Two of these hold a heating element tight between aluminium walls, one near each edge of the element. Each sits in a straight gap, 1.4 mm wide, about 10 mm across and 160 mm long, between a fixed lip and the 1.8 mm thick flange of a movable wall. It must push the two apart with at least 200 N at that gap, spread over the length, and still push when tolerances open the gap by 0.3 mm.

The spring is driven in from the top end and must not slip further down. A service engineer must be able to draw it out again. A cap covers the top, with 1.15 mm of room above the flange's end. The walls can reach 145 °C and cool down daily for years. We need 40,000 a year.

A long narrow gap suits a corrugated strip. It is 301 stainless, 9 × 0.5 mm, sheared from strip of that width and formed on a multi-slide. Stainless keeps its force at 145 °C better than plastic or rubber.

Eight spans of 20 mm alternate between lip and flange, which spreads the push. As fitted, the waves are 0.9 mm high, which with the strip's 0.5 mm fills the gap. Free, they stand 1.4 mm higher. An inner span then gives 12EIδ/L³ = 37 N. Six of these and two softer end spans make about 240 N. Bending at a crest is 37 × 10 / 0.375 mm³, or about 1,000 MPa, so the strip must be spring-hard.

Opening the gap by 0.3 mm takes off a fifth and leaves about 190 N.

At the top, the strip turns over the flange's end in a 3.2 mm crook. It stops the spring from slipping down, gives pliers a hold, and stays 0.2 mm under the cap.

The model, in FreeCAD:

```python
"""Pressure spring. As it sits; free, its waves stand 1.4 mm higher."""

import math

import FreeCAD as App
import Part
from FreeCAD import Vector

SPINE = 3.2
FIN_RIB = 1.8
WAVE_T = 0.5
WAVE_W = 9
WAVE_R = 10
WAVE_L = 20
WAVES = 8
CROOK_L = 3.2
CROOK_R = 2
WAVE_H = SPINE - FIN_RIB - WAVE_T

crests = [Vector(k % 2 * WAVE_H, -WAVE_W / 2, k * WAVE_L) for k in range(WAVES + 1)]
path = crests + [Vector(CROOK_L, -WAVE_W / 2, WAVES * WAVE_L)]
radii = [r + WAVE_T / 2 for r in [WAVE_R] * (WAVES - 1) + [CROOK_R]]


def across(direction, distance):
    """Step sideways from a direction in the XZ plane."""
    return Vector(0, 1, 0).cross(direction).normalize() * distance


def side(distance):
    """Edges of the rounded path, set off sideways, with their two end points."""
    first = start = path[0] + across(path[1] - path[0], distance)
    edges = []
    for before, corner, after, r in zip(path, path[1:], path[2:], radii):
        u = (corner - before).normalize()
        v = (after - corner).normalize()
        half = u.getAngle(v) / 2
        setback = r * math.tan(half)
        middle = corner + (v - u).normalize() * (r / math.cos(half) - r)
        a = corner - u * setback + across(u, distance)
        m = middle + across(u + v, distance)
        b = corner + v * setback + across(v, distance)
        edges += [Part.LineSegment(start, a).toShape(), Part.Arc(a, m, b).toShape()]
        start = b
    last = path[-1] + across(path[-1] - path[-2], distance)
    edges.append(Part.LineSegment(start, last).toShape())
    return edges, first, last


left, left_first, left_last = side(-WAVE_T / 2)
right, right_first, right_last = side(WAVE_T / 2)
tip = Part.LineSegment(left_last, right_last).toShape()
foot = Part.LineSegment(right_first, left_first).toShape()
outline = Part.Wire(left + [tip] + right[::-1] + [foot])
spring = Part.Face(outline).extrude(Vector(0, WAVE_W, 0))

result = spring
Part.show(result)
```
